A motor's 8 h6 shaft has to drive a sun gear through this hub, and the two must come apart in service. From the hub's open end, the motor shaft reaches 21 mm in. A bearing of 12 mm bore and 6 mm width starts at 12.5 mm, and a 12 mm lip seal runs from 21.8 to 26.8 mm. The gear's 6 r6 shank is pressed into the far end, at 34 mm, by 10 mm, a fit that alone carries the torque, and the last 5 mm of the hub turn inside a Ø11 bore. The first 9.3 mm have a Ø26 room. The only access once assembled is a Ø5 hole in the surrounding wall, square to the axis, 6.5 mm to one side of it and 4 mm from the open end. Peak torque is 0.95 N m and top speed 5000 r/min. The shop makes 10,000 a year.

I clamp the shaft by friction, so it slides out by hand once slackened. A Ø22 collar, 8 mm long, is slit right across by 0.8 mm, and two M3 screws draw its halves together. At about 2 kN each and a friction of 0.12 they hold 3.8 N m, four times the peak, less what bending the jaws takes.

The screws lie 6.5 mm off the axis and face opposite ways. Half a turn brings the second one to the access hole, and the collar stays balanced. Behind it a Ø11.5 neck, slit as well, lets the jaws close.

The material is 42CrMo4, turned from bar, drilled and slit. The seal's track is hardened. Journal and both bores are ground in one holding, so the gear runs true to the bearing. A Ø14.5 shoulder and a circlip groove locate the bearing. The nose is Ø10, leaving 0.5 mm all round in the Ø11 bore.

The model, in CadQuery:

```python
"""Clamp hub."""

import cadquery as cq

EDGE = 0.3  # lead-in on bores, spigots and shaft ends
SEAT = 0.01
CLOSE = 0.02  # play of the hub on the motor shaft
CLEARANCE = {2: 2.2, 2.5: 2.7, 3: 3.4, 4: 4.5}
BEARING_6901 = (12, 24, 6)
CLIP_12 = (11.5, 1, 1.8, 3.3, 1.7, 3.3)
CLIP_PLAY = 0.1
SUN_SHANK_D = 6  # the bore is 6 H6, for a press fit
INPUT_BEARING_Z = 16.5
SHAFT_D = 8  # 8 h6
HUB_BORE_D = SHAFT_D + CLOSE  # 8 F7: it slides on by hand
HUB_Z, HUB_L = 4, 34
COLLAR_D, COLLAR_L, NECK_D, NECK_L, HUB_SHOULDER_D = 22, 8, 11.5, 3, 14.5
HUB_JOURNAL_END, HUB_NOSE_D, HUB_BORE_L = 27.5, 10, 22
SLIT_W, SLIT_L = 0.8, COLLAR_L + NECK_L
CLAMP_OFFSET, CLAMP_SEAT, CLAMP_BORE_D = 6.5, 4, 6
HUB_BEARING_Z, HUB_JOURNAL_D = INPUT_BEARING_Z - HUB_Z, BEARING_6901[0] + SEAT
HUB_CLIP_Z = HUB_BEARING_Z + BEARING_6901[2]
HUB_CLIP_END = HUB_CLIP_Z + CLIP_12[1] + CLIP_PLAY
HUB_OUTSIDE = [
    (COLLAR_D - 2 * EDGE, 0), (COLLAR_D, EDGE), (COLLAR_D, COLLAR_L),
    (NECK_D, COLLAR_L), (NECK_D, COLLAR_L + NECK_L),  # the neck lets the jaws close
    (HUB_SHOULDER_D, COLLAR_L + NECK_L), (HUB_SHOULDER_D, HUB_BEARING_Z), (HUB_JOURNAL_D, HUB_BEARING_Z),
    (HUB_JOURNAL_D, HUB_CLIP_Z), (CLIP_12[0], HUB_CLIP_Z), (CLIP_12[0], HUB_CLIP_END), (HUB_JOURNAL_D, HUB_CLIP_END),
    (HUB_JOURNAL_D, HUB_JOURNAL_END - 0.5), (HUB_JOURNAL_D - 2 * 0.5, HUB_JOURNAL_END), (HUB_NOSE_D, HUB_JOURNAL_END),
    (HUB_NOSE_D, HUB_L - EDGE), (HUB_NOSE_D - 2 * EDGE, HUB_L)]
HUB_BORE = [
    (HUB_BORE_D + 2 * EDGE, 0), (HUB_BORE_D, EDGE), (HUB_BORE_D, HUB_BORE_L),
    (SUN_SHANK_D, HUB_BORE_L), (SUN_SHANK_D, HUB_L - EDGE), (SUN_SHANK_D + 2 * EDGE, HUB_L)]


def clamp_screws():
    """The room for the hub's two screws, one in each half of the collar, facing opposite ways."""
    seat = cq.Workplane("YZ", origin=(-CLAMP_SEAT, -CLAMP_OFFSET, COLLAR_L / 2))
    screw = (
        seat.circle(CLAMP_BORE_D / 2).extrude(-COLLAR_D)
        .union(seat.circle(CLEARANCE[3] / 2).extrude(CLAMP_SEAT))
        .union(seat.circle(3 / 2).extrude(COLLAR_D))
    )
    return [screw.rotate((0, 0, 0), (0, 0, 1), turn) for turn in (0, 180)]


hub = (
    cq.Workplane("XZ")
    .polyline([(d / 2, z) for d, z in HUB_OUTSIDE + HUB_BORE[::-1]])
    .close()
    .revolve(360, (0, 0, 0), (0, 1, 0))
    .cut(cq.Workplane("XY").box(SLIT_W, 2 * COLLAR_D, 2 * SLIT_L))
)
for screw in clamp_screws():
    hub = hub.cut(screw)

result = hub
```
